- Carries one drive wheel of a robotic mower and passes it the gearbox's torque. The gearbox must carry no wheel load.
- Distances run outward from the gearbox's face.
- Gearbox shaft: 8 mm, ends at 20; key 2 x 2 x 12 centred at 10, its top 4.8 mm from the axis. A fixed boss reaches 2.5.
- Two bearings, 10 x 26 x 8, fill 23.7 to 39.7. Inboard of them the housing's bore is 22 mm.
- Wheel hub: 10 mm bore, from 39.7 to 57.7, driven by a 3 x 3 x 10 key centred at 47.7. An M4 screw with a washer clamps it from outside.
- Loads: 5 N m peak; 35 N weight at 48.7; 30 N sideways at 106 mm radius.
- Damp, with grass sap near the outer end.
- 8,000 a year.

The shaft has to be stiff in its bearings and loose on the gearbox. I turn it from stainless 303, which cuts well and doesn't rust under the hub.

The inner end is an 18 mm sleeve with an 8.1 mm bore, so only the two bearings locate it. Its keyway is 2.05 mm wide and is slotted into a 3 mm cross hole, where the tool runs out. At 5 N m the key presses on 10 x 0.75 mm at about 4.4 mm radius, roughly 150 MPa, which 303 bears.

A 14 mm shoulder at 23.7 stops the bearings' inner rings. Beyond it the shaft is 10 mm. Side force and weight bend it by 30 x 106 + 35 x 13 = 3,600 N mm at the outer bearing, 37 MPa, and about 45 MPa where the hub's keyseat begins.

The shaft ends at 57.2, 0.5 mm short of the hub, so the M4 end screw clamps hub and bearings against the shoulder.

The part in CadQuery (millimetres):

```python
"""Wheel shaft."""

import math
import cadquery as cq

TRACK = 350
GEARBOX_Y = 126.3
BEARING_AT, SUPPORT_END = 23.7, TRACK / 2 - GEARBOX_Y  # two 6000 bearings, 10 x 26 x 8
SHAFT_START, SHAFT_END, GEAR_SHAFT_END = 4, SUPPORT_END + 8.5, 20
HUB_KEY = (3.2, SUPPORT_END - 1, 10, 3)


def slope(degrees):
    return math.tan(math.radians(degrees))


def turned(points, z=0):
    """A section (r, z), revolved about z."""
    return cq.Workplane("XZ", origin=(0, 0, z)).polyline(points).close().revolve(360, (0, 0), (0, 1))


def tapped(top, d, depth, drilled):
    """A blind tapped hole: the thread, the tap drill beyond it and its point."""
    core = {4: 3.3, 5: 4.2, 6: 5}[d] / 2
    return turned([(0, 0), (d / 2, 0), (d / 2, -depth), (core, -depth), (core, -drilled), (0, -drilled - core * slope(31))], top)


SHAFT_OUTSIDE = [(4.5, SHAFT_END), (5, SHAFT_END - 0.5), (5, BEARING_AT), (7, BEARING_AT), (7, BEARING_AT - 1), (9, BEARING_AT - 1), (9, SHAFT_START)]
SHAFT_BORE_D, SHAFT_BORE_END = 8.1, GEAR_SHAFT_END + 1  # it floats on the gearbox's shaft and key, so that only its own bearings locate it
KEYWAY_W, KEYWAY_TOP, KEYWAY_END, RELIEF_D = 2.05, 5, 16.5, 3  # the keyway is slotted into a cross hole


def key_shape(floor, middle, length, side):
    """A square parallel key in its seat on the +x side of a shaft."""
    return cq.Workplane("YZ", origin=(floor, 0, middle)).slot2D(length, side, 90).extrude(side)


relief = cq.Workplane("YZ", origin=(0, 0, KEYWAY_END)).circle(RELIEF_D / 2).extrude(10)
keyway = cq.Workplane("XY").box(KEYWAY_TOP, KEYWAY_W, KEYWAY_END, centered=(False, True, False))

result = (
    turned([(0, SHAFT_END), *SHAFT_OUTSIDE, (4.5, SHAFT_START), (SHAFT_BORE_D / 2, SHAFT_START + 0.45), (SHAFT_BORE_D / 2, SHAFT_BORE_END), (0, SHAFT_BORE_END)])
    .cut(tapped(SHAFT_END, 4, 10, 13))
    .cut(relief)
    .cut(keyway)
    .cut(key_shape(*HUB_KEY))
)
```
